Between the front and rear legs on each side of a 36 kg drone runs a straight ground runner, which keeps the legs from spreading and slides over stubble and stones. It fits between two collars 22 mm in diameter whose faces are 314 mm apart. From each face a spigot 15.7 mm thick reaches 24 mm into the part, with an M4 thread across it 12 mm from the face; both screws go in from the same side. In a hard landing a stone may press up at mid-length with 353 N. Soil, water and spray are normal, and 800 are needed a year.

A straight piece with two plug-in ends is best left as plain tube: sawn to 314 mm, drilled in a jig and anodised against soil and spray. Nothing else needs machining.

The bore is 16 mm, which slips over the 15.7 mm spigots. With 2 mm walls the outside is 20 mm, so the ends sit just inside the 22 mm collars and do not catch on the ground.

A stone at mid-length bends it with 353 × 314 / 4 = 27.7 N m. Divided by the tube's 464 mm³ that is 60 MPa, about a quarter of what 6061-T6 bears before it yields.

Each end has one 4.5 mm hole, 12 mm in, through one wall only. The opposite wall stays whole, and the holes are near the ends, where bending is small.

CAD program (CadQuery, mm):

```python
"""Skid."""

import cadquery as cq

CLEAR = {3: 3.4, 4: 4.5, 5: 5.5}
LEG_D = 20
LEG_WALL = 2
LEG_END_Y = 165
COUPLER_COLLAR = 8
COUPLER_SCREW = 12
SKID_L = 2 * (LEG_END_Y - COUPLER_COLLAR)

SKID_HOLES = [(x, 0) for x in (COUPLER_SCREW, SKID_L - COUPLER_SCREW)]
inside = LEG_D - 2 * LEG_WALL

holes = cq.Workplane("XY").pushPoints(SKID_HOLES).circle(CLEAR[4] / 2).extrude(LEG_D)

result = (
    cq.Workplane("YZ")
    .circle(LEG_D / 2)
    .circle(inside / 2)
    .extrude(SKID_L)
    .cut(holes)
)
```
